Behind a servo motor's winding, four copper links join twelve coils into three phases and a star point. This ring carries the links and keeps them apart at 230 V until all is potted.

Datum: the tops of the twelve insulator posts, on the motor axis; angles from the first post.

- Posts: 1.9 mm pegs, 1.6 mm high, at radius 55.8 mm, every 30°.
- Links: strips on edge, 0.8 × 1.8 mm, at radii 44, 46.5, 49 and 51.5 mm, standing 1 mm above the datum.
- Wires: coil ends rise at radius 41.5 mm. They and 1.25 mm phase wires cross the links 4.2 mm above the datum.
- Header: foot 9.4 × 12.8 mm, centred at radius 36.5 mm and 45°, 1 mm up. Sensor wires enter it from below at radius 40 mm.
- Supply leads: a row 10.4 mm wide drops past the rim at 15°.

The surrounding shield leaves 118 mm. The winding reaches 127 °C. 10,000 a year.

Grooves, holes and a header seat in one insulating piece suggest a moulding. PA6-GF30 V0 is stiff, flame-retardant and takes the winding's heat. The mould parts at the flat back.

Four grooves, 1 mm wide and 2.4 mm deep, hold the 0.8 mm strips on edge. The walls between them are 1.5 mm thick and end 0.6 mm above the strips. A crossing wire that sags therefore meets plastic before copper.

The bore's radius is 42.2 mm, just outside the rising coil ends. A 1 mm flange, 115.2 mm across, has twelve 2 mm holes for the pegs, so the ring needs no screws. It fits in steps of 30°, so the assembler must bring the header's seat over the sensor wires. At 15° the flange is cut back to radius 55 mm for the supply leads.

On the inside a shelf carries the header. Two ribs 13 mm apart hold its 12.8 mm foot while it is soldered, and a 3 mm hole lets the sensor's wires up.

CAD program (FreeCAD, mm):

```python
"""Connection ring. Four grooves for the links, whose walls carry the wires clear of them, and a shelf with two ribs that seats the header."""

import math

import FreeCAD as App
import Part
from FreeCAD import Vector

PLASTIC_DRAFT = 0.6
TEETH = 12
TOOTH_PITCH = 360 / TEETH
PEG_AT = 55.8
PEG_D = 2
RING_D, RING_H, RING_FLOOR, RING_GROOVE, RING_WALL = 115.2, 3.4, 1, 1, 1.3
LINK_R = {"N": 44, "U": 46.5, "V": 49, "W": 51.5}
RING_BORE, RING_RIM = LINK_R["N"] - RING_GROOVE / 2 - RING_WALL, LINK_R["W"] + RING_GROOVE / 2 + RING_WALL
HEADER_AT = 36.5
HEADER_TURN = 1.5 * TOOTH_PITCH
HEADER_WALL = 1.1
WINDING_PLUG = (7.2, 10.6)
HEADER = [size + 2 * HEADER_WALL for size in WINDING_PLUG]
SHELF_W = HEADER[1] + 2.2
SENSOR_HOLE_AT = 40
CHANNEL_TURN = TOOTH_PITCH / 2
CHANNEL_W = 12.5
RING_NOTCH_AT = 55
Z = Vector(0, 0, 1)


def turned(shape, angle):
    return shape.rotated(Vector(0, 0, 0), Z, angle)


def section(*points):
    """Half a section through the axis, as (radius, z), revolved."""
    corners = [Vector(r, 0, z) for r, z in points]
    return Part.Face(Part.makePolygon(corners + corners[:1])).revolve(Vector(0, 0, 0), Z, 360)


def rectangle(x0, x1, width, z):
    y = width / 2
    return Part.makePolygon([Vector(x0, -y, z), Vector(x1, -y, z), Vector(x1, y, z), Vector(x0, y, z), Vector(x0, -y, z)])


def rounded_rectangle(x0, x1, width, radius, z):
    left, right, y = x0 + radius, x1 - radius, width / 2 - radius
    arcs = [
        Part.makeCircle(radius, Vector(cx, cy, z), Z, start, start + 90)
        for cx, cy, start in ((right, y, 0), (left, y, 90), (left, -y, 180), (right, -y, 270))
    ]
    edges = []
    for arc, following in zip(arcs, arcs[1:] + arcs[:1]):
        edges += [arc, Part.makeLine(arc.valueAt(arc.LastParameter), following.valueAt(following.FirstParameter))]
    return Part.Wire(edges)


def ring_notch():
    """Where the connection ring's flange gives way to the power leads."""
    x0, x1, width = RING_NOTCH_AT, RING_NOTCH_AT + CHANNEL_W, CHANNEL_W + 3
    grow = RING_FLOOR * math.tan(math.radians(3))
    bottom = rounded_rectangle(x0, x1, width, 1, 0)
    top = rounded_rectangle(x0 - grow, x1 + grow, width + 2 * grow, 1 + grow, RING_FLOOR)
    return turned(Part.makeLoft([bottom, top], True, True), CHANNEL_TURN)


lean = 0.05
part = section((RING_BORE, 0), (RING_D / 2, 0), (RING_D / 2 - lean, RING_FLOOR), (RING_RIM, RING_FLOOR), (RING_RIM - lean, RING_H), (RING_BORE + 2 * lean, RING_H))
for r in LINK_R.values():
    a, b = r - RING_GROOVE / 2, r + RING_GROOVE / 2
    part = part.cut(section((a, RING_FLOOR), (b, RING_FLOOR), (b + lean, RING_H), (a - lean, RING_H)))
peg_hole = Part.makeCylinder(PEG_D / 2, RING_FLOOR, Vector(PEG_AT, 0, 0))
for i in range(TEETH):
    part = part.cut(turned(peg_hole, i * TOOTH_PITCH))
part = part.cut(ring_notch())

inner, outer = HEADER_AT - HEADER[0] / 2, RING_BORE + 0.3
shelf_h = RING_H - 1
draft = shelf_h * math.tan(math.radians(PLASTIC_DRAFT))
shelf = Part.makeLoft([
    rectangle(inner, outer, SHELF_W, 0),
    rectangle(inner + draft, outer - draft, SHELF_W - 2 * draft, shelf_h),
], True, True)
part = part.fuse(turned(shelf, HEADER_TURN)).removeSplitter()

seat_w = HEADER[1] + 0.2
seat = Part.makeCylinder(RING_BORE, RING_H, Vector(0, 0, RING_FLOOR)).common(
    Part.makeBox(2 * RING_BORE, seat_w, RING_H, Vector(0, -seat_w / 2, RING_FLOOR))
)
part = part.cut(turned(seat, HEADER_TURN))
sensor_hole = Part.makeCylinder(3 / 2, RING_FLOOR, Vector(SENSOR_HOLE_AT, 0, 0))
part = part.cut(turned(sensor_hole, HEADER_TURN))

result = part.removeSplitter()
Part.show(result)
```
